In a self-steering toy car, a swinging cross shaft must turn a lengthwise shaft at right angles to it, one to one.

- The driving gear is acetal: 24 teeth, module 1, 3.8 mm wide, tip radius 12.9 mm. Its middle plane is 12 mm to one side of the lengthwise shaft.
- The driving shaft lies 12 mm from this part's pitch plane. It passes 3.2 mm below the lengthwise shaft, not through its axis.
- The lengthwise shaft is a cross axle, 4.7 mm over the tips with 1.86 mm arms. It runs in a single beam and can tilt by almost 2°.
- Motion: ±131°, both directions alike.
- Torque: 4 mN m, or 9 mN m when blocked.
- In other models the brand will use it with the shafts level or offset the other way, and will pin things to it through 4.9 mm holes.
- No lubricant. Yearly need: 100,000.

The offset and the tilt decide the teeth. Straight, full-length face teeth would catch at their ends, so these are short, from 11 to 12.8 mm radius, and crowned. They are thickest at 12.5 mm and fall away toward both ends. They are also symmetrical, so either direction and an offset up or down work equally.

The 24 teeth stand wholly on a 25.8 mm disc, 1.5 mm thick, which supports every root. Its face lies 1.2 mm behind the pitch plane and clears the driving gear's tips by 0.3 mm.

PA6 runs dry against acetal, and at 9 mN m a tooth carries less than 1 N. The hub is 7.8 mm long to steady the disc on its axle. The bore is moulded 4.64 mm over the tips, to allow for swelling. Four pin holes surround the hub.

The injection mould parts at the back of the disc and needs no slides.

The model, in CadQuery:

```python
"""Crown gear. Radial face teeth toward +z, their pitch plane at z = 0. They are crowned along their length, and take a gear whose shaft crosses their own axis or passes 3.2 mm above or below it."""

import cadquery as cq

PITCH = 8
GAP = 0.1  # each piece stands this far inside its grid cell
GRIP = 0.02  # interference of what a hand slides along an axle, as the system's pieces hold +-0.01
HOLE_D = 4.9  # the system's pin and axle hole
UNIT = PITCH - 2 * GAP
AXLE_D = 4.7
AXLE_ARM = 1.86
CROSS_D = AXLE_D - GRIP  # the system's cross bore grips an axle's tips only
CROSS_ARM = AXLE_ARM + GRIP  # its flanks are free, and carry the torque
SWELL = 0.04  # the most that a cross bore in PA6 opens in room air
PA6_CROSS_D = CROSS_D - SWELL  # as moulded; these pieces are conditioned before they are bagged
HUB_D = 7.4
LEAD_IN = 0.3
ADDENDUM = 0.9
CROWN_TEETH = 24
CROWN_BACK, CROWN_FACE = -2.7, -1.2
CROWN_DISC_D = 25.8
CROWN_HOLES_R = 7.2
CROWN_TOOTH = [(11, 0.45, 0.15, -0.3), (12.5, 1.2, 0.32, ADDENDUM), (12.8, 1.1, 0.2, ADDENDUM)]  # sections: radius, half width at root and at tip, height of the tip


def cross(across, arm):
    """Section of a cross axle or of its bore."""
    return (
        cq.Sketch()
        .rect(across + 1, arm)
        .rect(arm, across + 1)
        .circle(across / 2, mode="i")
        .clean()
    )


def cross_bore(length, tips=CROSS_D):
    """A cross bore along z, about z = 0, with a lead-in at each mouth."""
    bore = cq.Workplane("XY").placeSketch(cross(tips, CROSS_ARM)).extrude(length / 2, both=True)
    for side in (1, -1):
        lead_in = cq.Solid.makeCone(
            1.4,
            1.4 + LEAD_IN,
            LEAD_IN,
            pnt=cq.Vector(0, 0, side * (length / 2 - LEAD_IN)),
            dir=cq.Vector(0, 0, side),
        )
        bore = bore.union(cq.Workplane(obj=lead_in))
    return bore


sections = [
    cq.Wire.makePolygon(
        [
            cq.Vector(place, -root, CROWN_FACE),
            cq.Vector(place, root, CROWN_FACE),
            cq.Vector(place, tip, height),
            cq.Vector(place, -tip, height),
        ],
        close=True,
    )
    for place, root, tip, height in CROWN_TOOTH
]
tooth = cq.Solid.makeLoft(sections, True)
teeth = (
    cq.Workplane("XY")
    .polarArray(0, 0, 360, CROWN_TEETH)
    .eachpoint(lambda loc: tooth.moved(loc))
)

holes = (
    cq.Workplane("XY", origin=(0, 0, CROWN_BACK))
    .polarArray(CROWN_HOLES_R, 45, 360, 4)
    .circle(HOLE_D / 2)
    .extrude(CROWN_FACE - CROWN_BACK)
)

# disc and hub
result = (
    cq.Workplane("XZ")
    .moveTo(0, -UNIT / 2)
    .lineTo(HUB_D / 2 - 0.1, -UNIT / 2)
    .lineTo(HUB_D / 2 - 0.1, CROWN_BACK)
    .lineTo(CROWN_DISC_D / 2, CROWN_BACK)
    .lineTo(CROWN_DISC_D / 2, CROWN_FACE)
    .lineTo(HUB_D / 2 + 0.1, CROWN_FACE)
    .lineTo(HUB_D / 2, UNIT / 2)
    .lineTo(0, UNIT / 2)
    .close()
    .revolve(360, (0, 0, 0), (0, 1, 0))
    .union(teeth)
    .cut(holes)
    .cut(cross_bore(UNIT, PA6_CROSS_D))
)
```
